We need 6,000 a year of the arm that presses on a wafer's front in spring tweezers. Take the tail's end and the plane where both tails meet as datum, jaws open.

The tail laps its partner for 13 mm, 10.4 mm wide, round-ended. The partner's two stops, 24.4 mm apart, have front faces at 121.5 mm and tops at 2.05 mm. This jaw passes between them and, open, leaves no gap above them for a 0.675 mm wafer.

A round 150 mm rim reaches back to 120.5 mm. Touch only its outer 4 mm, and keep it visible. In a cassette the next wafer is 4.08 mm above.

Closing moves the jaw 4.4 mm and tilts it 1.7° under load, toe down. It presses with 2.3 N. Hand force at 56 mm: up to 4 N to close, 50 N at worst. Expect 300 °C and acetone.

It must spring, and stand heat and acetone, so I stamp it from 1.5 mm quarter-hard 316L strip and mill the inner face down to 0.6 mm at the head.

The head is 22.6 mm wide, which leaves 0.9 mm to each stop. Five slots divide it into six fingers 2 mm wide, and the rim shows between them. They drop 2.8 mm; with the head's 0.6 mm, that clears the next wafer by 0.7 mm.

The toes reach 3.3 mm in from the rim. The soles rise 1.7° towards the toe, to lie flat once closed. Open, they stand about 0.3 mm above the stops, too little for a wafer.

A 0.65 mm leaf (EI 43,300 N mm²) from 15 to 32 mm forward does the bending. The stroke down to the wafer takes 0.044 × 43,300 / (17 × 32.5) = 3.4 N. The 50 N pinch needs a test. The grip, up to 1.5 mm thick, has 40 cross grooves.

The part in FreeCAD (millimetres):

```python
"""Upper arm.

x runs from the front edge of the partner's paddle back to the tail's end at x = 130,
so a place given from the tail's end lies at 130 - x. The tails meet at z = 0.
"""

import FreeCAD as App
import Part
from FreeCAD import Vector
from math import radians, sin, tan

LENGTH = 130
TAIL_W, WAIST_W, FLARE_W, HEAD_W = 10.4, 9.6, 25.6, 22.6
ROOT_X, HEAD_X = 111, 14.2
FLARE = 57  # degrees off the axis, where the neck meets the head
WIDTHS = [(96, 10.4), (80, 11.4), (60, 9.4), (48, 7.8), (34, 7), (27, 7.3), (22, 9.8), (18, 15.8)]  # x, width
SET = 4.5  # degrees outward, from the root to the knee
HEAD_Z = 5.7  # outer face of the head
ROOT_R, KNEE_R = 1.6, 12  # tight enough to stay bent in hard strip
STRIP_T, NECK_X = 1.5, 36  # the strip's thickness is kept from the shoulder to the neck
TAIL_T, JAW_T = 1.1, 0.6
SPRING_T, BLEND_R = 0.65, 4  # leaf spring
LAP_X, SPRING_FROM, SPRING_TO = 117, 115, 98  # end of the welded lap, and both ends of the spring
SHOULDER_X = 89  # 10.5 N at mid-grip holds a wafer level; at 22 N the grips meet here and spare the springs
KNEE_X = ROOT_X - (HEAD_Z - TAIL_T) / tan(radians(SET))
THICKNESSES = [(LENGTH, TAIL_T), (LAP_X, TAIL_T), (SPRING_FROM, SPRING_T), (ROOT_X, SPRING_T), (SPRING_TO, SPRING_T),
               (SHOULDER_X, STRIP_T), (KNEE_X, STRIP_T), (NECK_X, STRIP_T), (HEAD_X, JAW_T)]
GRIP_X, GROOVES, GROOVE_PITCH = 54.5, 40, 1
GROOVE_R, GROOVE_DEPTH = 0.5, 0.15  # round roots
BEVEL_W, BEVEL_DEPTH = 0.9, 0.4
BEND_R, DRAFT, CORNER_R = 0.6, 1, 0.3
FINGERS, FINGER_W = 6, 2
FINGER_DROP = 2.8  # the head stands 3.4 over the wafer; a cassette of pitch 4.76 leaves 4.08
TOE_X, HEEL_X, SLOT_X = 6.2, 9.1, 10  # the soles bear within 3.2 of the wafer's rim
SPLAY = tan(radians(1.7))  # feet and paddle splay at rest, and are parallel once the arms bow under 12 N


def outer_z(x, overbend=0):
    """Height of an arm's outer face. overbend: how much higher the knee stands in the forming tool."""
    if x > KNEE_X:
        return TAIL_T + (HEAD_Z + overbend - TAIL_T) * max(ROOT_X - x, 0) / (ROOT_X - KNEE_X)
    return HEAD_Z + overbend * (x - HEAD_X) / (KNEE_X - HEAD_X)


FINGER_PITCH = (HEAD_W - FINGER_W) / (FINGERS - 1)
LEAN = tan(radians(DRAFT))
INNER_Z = HEAD_Z - JAW_T
SOLE_Z = INNER_Z - FINGER_DROP
TOE_Z = SOLE_Z + (HEEL_X - TOE_X) * SPLAY
FINGER_PATH = [Vector(TOE_X, 0, TOE_Z), Vector(HEEL_X, 0, SOLE_Z),
               Vector(HEEL_X + FINGER_DROP * LEAN, 0, INNER_Z), Vector(HEAD_X, 0, INNER_Z)]


def fillet_polyline(points, radii):
    """Edges from point to point, with an arc at each corner."""
    edges = []
    start = points[0]
    for before, corner, after, radius in zip(points, points[1:], points[2:], radii):
        back = (before - corner).normalize()
        ahead = (after - corner).normalize()
        half = back.getAngle(ahead) / 2
        first = corner + back * (radius / tan(half))
        middle = corner + (back + ahead).normalize() * (radius / sin(half) - radius)
        last = corner + ahead * (radius / tan(half))
        edges += [Part.makeLine(start, first), Part.Arc(first, middle, last).toShape()]
        start = last
    return edges + [Part.makeLine(start, points[-1])]


def make_face(edges):
    """Flat face inside a closed loop of edges, given in order."""
    return Part.Face(Part.Wire(edges))


def arm_outline():
    """An arm seen from above, from the tail to the head."""
    end = Part.Arc(Vector(LENGTH - TAIL_W / 2, -TAIL_W / 2, 0), Vector(LENGTH, 0, 0),
                   Vector(LENGTH - TAIL_W / 2, TAIL_W / 2, 0)).toShape()
    tail = Part.BSplineCurve()
    tail.interpolate(Points=[Vector(LENGTH - TAIL_W / 2, TAIL_W / 2, 0), Vector(ROOT_X, WAIST_W / 2, 0)],
                     InitialTangent=Vector(-1, 0, 0), FinalTangent=Vector(-1, 0, 0))
    side = Part.BSplineCurve()
    side.interpolate(Points=[Vector(x, w / 2, 0) for x, w in [(ROOT_X, WAIST_W), *WIDTHS, (HEAD_X, FLARE_W)]],
                     InitialTangent=Vector(-1, 0, 0), FinalTangent=Vector(-1, tan(radians(FLARE)), 0))
    head = Part.makeLine(Vector(HEAD_X, FLARE_W / 2, 0), Vector(HEAD_X, -FLARE_W / 2, 0))
    half = [tail.toShape(), side.toShape()]
    mirrored = [edge.mirror(Vector(0, 0, 0), Vector(0, 1, 0)) for edge in half]
    return make_face([end, *half, head, *reversed(mirrored)])


def arm_section(overbend=0):
    """An arm seen from the side, from the tail to the head."""
    radii = {ROOT_X: ROOT_R + SPRING_T, KNEE_X: KNEE_R - STRIP_T}
    outer = [Vector(x, 0, outer_z(x, overbend)) for x in (LENGTH, ROOT_X, KNEE_X, HEAD_X)]
    inner = [Vector(x, 0, outer_z(x, overbend) - t) for x, t in reversed(THICKNESSES)]
    section = make_face(fillet_polyline(outer, [ROOT_R, KNEE_R])
                        + [Part.makeLine(outer[-1], inner[0])]
                        + fillet_polyline(inner, [radii.get(x, BLEND_R) for x, _ in THICKNESSES[-2:0:-1]])
                        + [Part.makeLine(inner[-1], outer[0])])
    places = [GRIP_X + i * GROOVE_PITCH for i in range(GROOVES)]
    grooves = [make_face([Part.makeCircle(GROOVE_R, Vector(x, 0, outer_z(x, overbend) + GROOVE_R - GROOVE_DEPTH),
                                          Vector(0, 1, 0))]) for x in places]
    return section.cut(grooves)


def jaw_section(path):
    """Thin metal bent along a path, on one side of it."""
    normals = [(b - a).normalize().cross(Vector(0, 1, 0)) for a, b in zip(path, path[1:])]
    offset = [point + (m + n) * (JAW_T / (1 + m.dot(n)))
              for point, m, n in zip(path, normals[:1] + normals, normals + normals[-1:])]
    offset.reverse()
    radii = [BEND_R + JAW_T, BEND_R]
    return make_face(fillet_polyline(path, radii) + [Part.makeLine(path[-1], offset[0])]
                     + fillet_polyline(offset, radii) + [Part.makeLine(offset[-1], path[0])])


def handle(width, overbend=0):
    """Tail, spring, grip and neck, the same on both arms, flaring to a head of this width."""
    crest = [Vector(x, 0, outer_z(x, overbend) + rise)
             for x, rise in ((ROOT_X, BEVEL_DEPTH), (KNEE_X, 0), (NECK_X, BEVEL_DEPTH))]
    outline = arm_outline().extrude(Vector(0, 0, 2 * HEAD_Z))

    # The outer edges are bevelled; the bevel is deepest at the knee, and runs out at the root and in the neck.
    base = Part.makePolygon([crest[-1], Vector(NECK_X, 0, 0), Vector(ROOT_X, 0, 0), crest[0]])
    block = make_face(fillet_polyline(crest, [KNEE_R]) + base.Edges).extrude(Vector(0, 2 * width, 0))
    arm = block.translated(Vector(0, -width, BEVEL_DEPTH / 20)).common(outline).Solids[0]
    for side in (1, -1):
        rim = [e for e in arm.Edges if e.BoundBox.ZMin > TAIL_T and side * e.CenterOfMass.y > 1]
        # makeChamfer takes its first size along the first face of the edge; only the sides reach below the rim.
        face = arm.ancestorsOfType(rim[0], Part.Face)[0]
        if face.BoundBox.ZMin < TAIL_T:
            arm = arm.makeChamfer(BEVEL_DEPTH, BEVEL_W, rim)
        else:
            arm = arm.makeChamfer(BEVEL_W, BEVEL_DEPTH, rim)

    middle = Part.makeBox(ROOT_X - NECK_X, 2 * width, 4 * HEAD_Z, Vector(NECK_X, -width, -HEAD_Z))
    arm = arm.fuse(outline.cut(middle))
    section = arm_section(overbend).extrude(Vector(0, width, 0)).translated(Vector(0, -width / 2, 0))
    return arm.common(section)


# Head, slotted into fingers with flat feet
head = jaw_section(FINGER_PATH).extrude(Vector(0, HEAD_W, 0)).translated(Vector(0, -HEAD_W / 2, 0))
slot_w = FINGER_PITCH - FINGER_W
slot = Part.makeBox(2 * SLOT_X, slot_w, 2 * HEAD_Z, Vector(-SLOT_X, -slot_w / 2, 0))
slot = slot.makeFillet(CORNER_R, [e for e in slot.Edges if e.BoundBox.ZLength > HEAD_Z])
head = head.cut([slot.translated(Vector(0, (i - (FINGERS - 2) / 2) * FINGER_PITCH, 0)) for i in range(FINGERS - 1)])
toes = [e for e in head.Edges if e.BoundBox.XMax < TOE_X + 0.1 and e.BoundBox.YLength < 0.1]
head = head.makeFillet(CORNER_R, toes)

result = head.fuse(handle(HEAD_W)).removeSplitter()
Part.show(result)
```
